- 200,000 a year, each closing a 250 V limit switch over contacts and wires; removed with a screwdriver for wiring.
- Datum (x, y, z), mm: centre of the switch's mounting holes, on the bracket plane; y toward the head.
- Base rim: z 6.5, climbing 50° from y 12.5 to z 21, the knee rounded at 15 radius, under a gasket squeezed to 0.95.
- Metal seats tapped M3: (±10.6, -19.7, 7.45), 4.4 across; (0, 27.5, 22.3), 5.2 across.
- Mounting screw heads, 8 across, at (±10.5, 28) stay reachable.
- Cord's rubber boot, axis z 15.1: neck 12.7 wide, from y -23.2 to -21.6, flat-sided down to the rim; flange 14.6 across inside.
- Contact block: x ±12.4, y -8.7 to 20.8, top z 22.8.
- Rating plate 22 x 24.4 x 0.3 on top.
- Outside: 32 wide, z 30 at most.
- IP65, cutting oil, -15 to 70 °C.

Live parts lie close under this cover, so it should insulate as well as seal. Flame-retardant, glass-filled PBT does both, stands oil, and is coloured through, so it needs no paint.

- **Shell:** 1.5 mm walls and a 1.9 mm roof. The ceiling is 0.8 mm above the block. The plate's recess is 0.6 mm deep and leaves 1.3 mm of roof.
- **Screws:** solid posts in the two cable-end corners carry the screw force straight to the metal seats, so the gasket is not crushed.
- **Tab:** the third screw sits in a tab 11.6 mm wide. It passes between the mounting screw heads with 0.7 mm on each side.
- **Cord:** a 12 mm notch squeezes the boot's neck by 0.35 mm a side. It is open at the rim, so the boot slides in, and the mould's parting line rises through it without a slide. At the cord's height the posts stand 14.8 mm apart, which clears the boot's flange.

The model, in FreeCAD:

```python
"""Cover."""

from math import cos, radians, sin, tan

import FreeCAD as App
import Part
from FreeCAD import Vector

SIDES = (-1, 1)
DOWN = Vector(0, 0, -1)
DRAFT, SLIM_DRAFT, EDGE_R, PLAY = 1, 0.6, 0.4, 0.1
FAR = 60  # beyond every piece of the body
RIM_Z, RIM_KNEE, RIM_ANGLE, RIM_R = 6.5, 12.5, 50, 15
BOSS_D = 5.2
TAB_SCREW_Y, TAB_BOSS_Z = 27.5, 22.3
COVER_SCREW_X, COVER_SCREW_Y = 10.6, -19.7
GASKET_SQUEEZED = 0.95
COVER_X, COVER_Y, COVER_TOP, COVER_WALL, COVER_ROOF, COVER_R = 14.2, (-23.2, 23.5), 25.5, 1.5, 1.9, 0.8
COVER_Z = RIM_Z + GASKET_SQUEEZED
TAB_X, TAB_Y, TAB_R, TAB_Z, TAB_WALL = 5.8, 31.3, 1.8, 21.2, 1.4
COVER_SCREWS = [*[(side * COVER_SCREW_X, COVER_SCREW_Y, COVER_TOP) for side in SIDES], (0, TAB_SCREW_Y, COVER_TOP)]
COVER_HOLE, COVER_SINK, SINK_LOW, COVER_POST = 3.6, 5.8, 0.25, 3.1
PLATE_W = 22
PLATE_L = 24.4
PLATE_R = 2
PLATE_Y = -1.3
RECESS = 0.6
RECESS_PLAY = 0.3
CABLE_Z, NOTCH_D = 15.1, 12


def outline(x, y, z, r, inset=0):
    """A rectangle with round corners at z, drawn in by inset."""
    corners = [(x[1] - r, y[1] - r), (x[0] + r, y[1] - r), (x[0] + r, y[0] + r), (x[1] - r, y[0] + r)]
    arcs = [
        Part.makeCircle(r - inset, Vector(cx, cy, z), Vector(0, 0, 1), 90 * i, 90 * (i + 1))
        for i, (cx, cy) in enumerate(corners)
    ]
    edges = []
    for i, arc in enumerate(arcs):
        following = arcs[(i + 1) % 4]
        edges += [arc, Part.makeLine(arc.Vertexes[-1].Point, following.Vertexes[0].Point)]
    return Part.Wire(edges)


def block(x, y, z, r, draft=SLIM_DRAFT):
    """A block between two x and two y at the first z; it narrows toward the second."""
    inset = abs(z[1] - z[0]) * tan(radians(draft))
    return Part.makeLoft([outline(x, y, z[0], r), outline(x, y, z[1], r, inset)], True, True)


def cored_sink(d, mouth, depth, draft):
    """A countersunk hole down from z = 0, as a core pin leaves it."""
    cone = (mouth - d) / 2
    length = depth - cone
    sink = Part.makeCone(mouth / 2, d / 2, cone, Vector(0, 0, 0), DOWN)
    pin = Part.makeCone(d / 2, d / 2 - length * tan(radians(draft)), length, Vector(0, 0, -cone), DOWN)
    return sink.fuse(pin)


def about(half, middle=0):
    return middle - half, middle + half


def edges_at(part, z):
    return [e for e in part.Edges if abs(e.CenterOfMass.z - z) < 0.01]


def under_rim(lift, top):
    """All that lies under the sealing rim, when that is raised square to itself by lift."""
    angle = radians(RIM_ANGLE)
    knee, z = RIM_KNEE - lift * tan(angle / 2), RIM_Z + lift
    r = RIM_R - lift
    reach = r * tan(angle / 2)
    start = Vector(-FAR, knee - reach, z)
    middle = Vector(-FAR, knee - reach + r * sin(angle / 2), z + r - r * cos(angle / 2))
    end = Vector(-FAR, knee + reach * cos(angle), z + reach * sin(angle))
    sides = Part.makePolygon([
        end,
        Vector(-FAR, knee + (top - z) / tan(angle), top),
        Vector(-FAR, FAR, top),
        Vector(-FAR, FAR, -FAR),
        Vector(-FAR, -FAR, -FAR),
        Vector(-FAR, -FAR, z),
        start,
    ])
    profile = Part.Wire([Part.Arc(start, middle, end).toShape(), *sides.Edges])
    return Part.Face(profile).extrude(Vector(2 * FAR, 0, 0))


def arch(d, y, draft=DRAFT):
    """The shape of the cable notch between two y: round above the cable's axis, open to the cover's rim."""
    foot = d / 2 + (CABLE_Z - COVER_Z) * tan(radians(draft))
    left, right = Vector(-d / 2, y[0], CABLE_Z), Vector(d / 2, y[0], CABLE_Z)
    sides = Part.makePolygon([left, Vector(-foot, y[0], COVER_Z), Vector(foot, y[0], COVER_Z), right])
    crown = Part.Arc(right, Vector(0, y[0], CABLE_Z + d / 2), left).toShape()
    return Part.Face(Part.Wire([*sides.Edges, crown])).extrude(Vector(0, y[1] - y[0], 0))


def under_cover():
    """What the cover leaves free for base and gasket, for the boot's neck and for the boss under its tab."""
    socket = block(about(TAB_X - TAB_WALL), about(BOSS_D / 2 + PLAY, TAB_SCREW_Y), (TAB_Z, TAB_BOSS_Z), TAB_R)
    return under_rim(GASKET_SQUEEZED, TAB_Z).multiFuse([arch(NOTCH_D, (-FAR, COVER_SCREW_Y)), socket])


(front, back), inside = COVER_Y, COVER_X - COVER_WALL
post_x, post_y = COVER_SCREW_X - COVER_POST, COVER_SCREW_Y + COVER_POST

cover = block(about(COVER_X), COVER_Y, (COVER_Z, COVER_TOP), COVER_R)
cover = cover.fuse(block(about(TAB_X), (0, TAB_Y), (COVER_Z, COVER_TOP), TAB_R)).removeSplitter()

# the upright edges where the tab leaves the back wall
tab_edges = [
    e for e in edges_at(cover, (COVER_Z + COVER_TOP) / 2)
    if abs(abs(e.CenterOfMass.x) - TAB_X) < 0.2 and abs(e.CenterOfMass.y - back) < 0.2
]
cover = cover.makeFillet(TAB_R, tab_edges)
cover = cover.makeFillet(EDGE_R, edges_at(cover, COVER_TOP))

for half, start in ((inside, post_y), (post_x, front + COVER_WALL)):
    room = block(about(half), (start, back - COVER_WALL), (COVER_Z, COVER_TOP - COVER_ROOF), COVER_R)
    cover = cover.cut(room).removeSplitter()
cover = cover.makeFillet(EDGE_R, edges_at(cover, COVER_TOP - COVER_ROOF))

cover = cover.cut(under_cover()).removeSplitter()
cover = cover.cut(block(about(PLATE_W / 2 + RECESS_PLAY), about(PLATE_L / 2 + RECESS_PLAY, PLATE_Y), (COVER_TOP, COVER_TOP - RECESS), PLATE_R, 5))

for screw in COVER_SCREWS:
    at = Vector(*screw)
    cover = cover.cut(Part.makeCylinder(COVER_SINK / 2, SINK_LOW, at, DOWN))
    hole = cored_sink(COVER_HOLE, COVER_SINK, COVER_TOP - RIM_Z, SLIM_DRAFT)
    cover = cover.cut(hole.translated(at + DOWN * SINK_LOW))

result = cover.removeSplitter()
Part.show(result)
```
